The outer end of a pool robot's brush turns in the hull's side wall. What is wanted is its bearing, two to a robot and 80,000 a year.

All lengths count outward from the seat on the hull.
- Hole in the hull: 22 mm at the seat, narrowing inward by 0.6° a side. Beside it, 12 mm from the axis, is a notch of 5 × 4 mm, 2.6 deep. The seat is 27 mm across. The wall's inner face leans, and where it is nearest to the rim of the brush's end face it lies at -7.8.
- Journal: 16 mm at +3.5, narrowing inward by 0.6° a side.
- The drive gear's face is at +3.5 and the brush's end face at -8.5. Both turn, and the bearing must keep the brush from wandering between them.
- An intermediate gear on the hull turns the drive gear. It is 25.5 mm across its teeth, its axis is 22.5 mm from the brush's, and its face is at +3.5 too. A screwed washer lets it shift outward by 0.3 mm at most.
- Load about 42 N, at 69 rpm.
- It runs under water, with fine sand about, and gets no grease. It must not turn in the hull or swell onto the journal.

Water is the only lubricant, and the fit must stay as moulded. That rules out nylon, which swells. HDPE takes up almost no water, slides well and is cheap to replace. The load is light: 42 N over 16 × 11.3 mm is 0.23 MPa.

The bush is injection moulded as a flange and a spigot. The flange, 26 mm across and 3.2 thick, lies on the hull's seat and ends 0.3 mm short of the gear. The spigot reaches 8.1 mm into the hole and ends 0.4 short of the brush. So inward the brush can shift by 0.3 mm at most. Outward it meets the spigot after 0.4, but nothing fastens the bush, and a hard push could lift it off its seat. It can't come out: the intermediate gear's teeth reach 13 + 12.75 - 22.5 = 3.25 mm over the flange. They stop it after 0.3 mm, or 0.6 once that gear has shifted too. Even then 1.7 mm of the lug stays in the notch. The brush itself stops sooner: its rim meets the hull's wall after 8.5 - 7.8 = 0.7 mm, when it has lifted the bush by 0.3. So outward the brush can shift by 0.7 mm at most, with its rim then rubbing on the hull and the flange on those teeth.

The bore tapers by the same 0.6° as the journal, from 16.25 mm. That lets the mould's pin draw, and yet keeps an even 0.25 mm of clearance over the whole length. A lug under the flange drops into the hull's notch and stops the bush from turning.

CAD program (CadQuery, mm):

```python
"""Brush bush. z counts outward from the robot's middle plane, so the hull's seat is at z = SEAT_Y."""

from math import radians, tan
import cadquery as cq

DRAFT, RIB_DRAFT = 1, 0.6
TRACK_Y = 146
SEAT_Y = 143
BRUSH_Y = 7.5
BRUSH_L = 125
JOURNAL_D = 16


def slope(angle):
    return tan(radians(angle))


PLUG_Y = BRUSH_Y + BRUSH_L + 2  # the brush's end face

top, bottom = TRACK_Y + 0.2, PLUG_Y + 0.4
flange_r, plug_r, bore_r = 26 / 2, 21.7 / 2, (JOURNAL_D + 0.25) / 2

bush = (
    cq.Workplane("XZ")
    .polyline([
        (bore_r, top),
        (flange_r + (top - SEAT_Y) * slope(DRAFT), top),
        (flange_r, SEAT_Y),
        (plug_r, SEAT_Y),
        (plug_r - (SEAT_Y - bottom) * slope(RIB_DRAFT), bottom),
        (bore_r - (top - bottom) * slope(RIB_DRAFT), bottom),
    ])
    .close()
    .revolve(360, (0, 0, 0), (0, 1, 0))
)

# lug
length, width, height = 2.6, 3.7, 2.3
less = 2 * height * slope(DRAFT)
lug = (
    cq.Workplane("XY", origin=(11.6, 0, SEAT_Y))
    .rect(length, width)
    .workplane(offset=-height)
    .rect(length - less, width - less)
    .loft(ruled=True)
)

result = bush.union(lug)
```
